A spraying drone stands on four bare tube ends that would dig into field banks and scratch a pickup's bed. Each needs a foot.

- The leg is an 18 mm aluminium tube with a 2 mm wall, cut square. It meets the ground leaning 53° from upright.
- Loaded, the craft weighs 262 N, so each foot carries about 65 N standing.
- A touchdown at 1 m/s brings 3.3 J to each leg.
- It must go on by hand, without screws or glue, and stay on when pulled out of mud.
- Sun, water, crop chemicals.
- 600 a year.

Because the leg leans so far, a flat pad would stand on its edge. I make the foot a 24 mm ball with a sleeve, so it meets the ground in the same way whatever the leg's exact angle. The tube ends at the ball's centre, and in the direction of the ground there are still about 4.8 mm of rubber beyond the tube's edge.

The sleeve grips 22 mm of the leg. Its bore is 17.2 mm on an 18 mm tube, so it stretches by nearly 5% and holds by friction. The mouth is flared to start it by hand. Outside, the sleeve narrows slightly toward its top.

Inside, the tube's end sits on a ledge. Below that a small hollow 6 mm deep saves rubber and leaves 6 mm at the ball's tip.

EPDM stands sun, water and water-based sprays well. Mineral oil and the solvents in some concentrates swell it, which would loosen its grip, so such spills must be washed off at once and a swollen foot replaced. The piece is moulded round a single pin, and the rubber's stretch lets it strip off.

The part in FreeCAD (millimetres):

```python
"""Foot. A ball-ended cap; the leg's end lies at the ball's centre."""

import math

import FreeCAD as App
import Part
from FreeCAD import Vector

LEG_D = 18
SHOE_D, SHOE_GRIP = 24, 22


def outline(points):
    """Straight edges through points (radius, z)."""
    points = [Vector(u, 0, v) for u, v in points]
    return [Part.LineSegment(a, b).toShape() for a, b in zip(points, points[1:])]


def arc(a, b, c):
    """An arc through three points (radius, z)."""
    return Part.Arc(*[Vector(u, 0, v) for u, v in (a, b, c)]).toShape()


r, bore = SHOE_D / 2, LEG_D / 2 - 0.4

# The ball runs just past its equator before it meets the tapered wall
taper = 0.6 / SHOE_GRIP
meet_z = 2 * r * taper / (1 + taper**2)
meet = (r - taper * meet_z, meet_z)

# Round corner of the pocket's floor, at (4, -6)
round_r = 2
slope = math.atan2(6, 2)
setback = round_r * math.tan(slope / 2)
floor_end = (4 - setback, -6)
round_mid = (4 - setback + round_r * math.sin(slope / 2), -6 + round_r - round_r * math.cos(slope / 2))
wall_start = (4 + setback * math.cos(slope), -6 + setback * math.sin(slope))

edges = [arc((0, -r), (r * math.sqrt(0.5), -r * math.sqrt(0.5)), meet)]
edges += outline([
    meet,
    (r - 0.6, SHOE_GRIP),
    (bore + 0.8, SHOE_GRIP),
    (bore, SHOE_GRIP - 0.8),
    (bore, 0),
    (6, 0),
    wall_start,
])
edges.append(arc(wall_start, round_mid, floor_end))
edges += outline([floor_end, (0, -6), (0, -r)])

profile = Part.Face(Part.Wire(edges))
foot = profile.revolve(Vector(0, 0, 0), Vector(0, 0, 1), 360)

result = foot
Part.show(result)
```
